A robot's base turns almost full circle, and a runaway must be caught at either end by one swinging stop. This is the swinging piece.

Datum: the pivot's centre, with the piece upright.

- Pivot: a fixed 10 mm pin in a slot 19.5 mm wide.
- Urethane buffers on both sides, their faces 16 mm apart, from 19 to 43 mm above the pivot.
- The turret's vertical striker, 16 mm across, passes overhead from either side; its tip is 46 mm above the pivot and the turret's underside 58 mm.
- First touch: striker's centre 12.5 mm from the piece's midline.
- Blow: 11.6 kN sideways, about 53 mm up.
- Rare blows; it must not bend.
- 1,000 a year.

The striker may touch only the top, so the piece is a lever with a knob. The knob is 9 mm wide: with half of the 16 mm striker it gives the 12.5 mm of first touch. Centred 53 mm up, it ends at 57.5 mm, 0.5 mm under the turret.

The shank is 16 mm wide, to fill the space between the buffers, and starts to narrow at 43 mm, 3 mm below the striker's tip. A 7 mm neck joins knob and shank. It is the weakest section: 11.6 kN acting about 5.6 mm above it gives some 420 MPa. S355 would yield, so I use 450 HB wear plate.

The lever raises the push on a buffer to 11.6 × 53 / 31 = 19.8 kN. The plate is nominally 19.05 mm thick, which leaves 0.45 mm of play in the slot. Rolled plate can be some 0.8 mm over its nominal thickness, and the piece would then not enter the slot: the plate must be measured before it is cut, and ground down if it is over 19.3 mm. It is laser cut, with a 10.2 mm pivot hole drilled in a 20 mm eye.

The part in CadQuery (millimetres):

```python
"""Stop block. It swings on its pivot: the turret's pin meets the knob, and drives the shank into one of the two buffers.
Drawn lying flat: the origin is the pivot's centre on one face of the plate, y is up when the piece is fitted, and z runs along the pivot."""

import cadquery as cq

STOP_BLOCK, STOP_KNOB, STOP_NECK, STOP_EYE = (53, 16, 19.05), 9, (7, 6, 10), 20  # pivot to knob, width, plate; neck: width, and its ends under the knob
STOP_PIVOT = (10, 45)

(length, width, thickness), (neck, start, end) = STOP_BLOCK, STOP_NECK
side = [(width / 2, 0), (width / 2, length - end), (neck / 2, length - start), (neck / 2, length)]

block = (
    cq.Workplane("XY")
    .polyline(side + [(-x, y) for x, y in side[::-1]])
    .close()
    .extrude(thickness)
    .union(cq.Workplane("XY").circle(STOP_EYE / 2).extrude(thickness))
    .union(cq.Workplane("XY").center(0, length).circle(STOP_KNOB / 2).extrude(thickness))
)
block = block.edges("|Z").filter(lambda e: 1 < e.Center().y < length - 1).fillet(1.5)
block = block.faces(">Z").workplane(origin=(0, 0, 0)).hole(STOP_PIVOT[0] + 0.2)

result = block
```
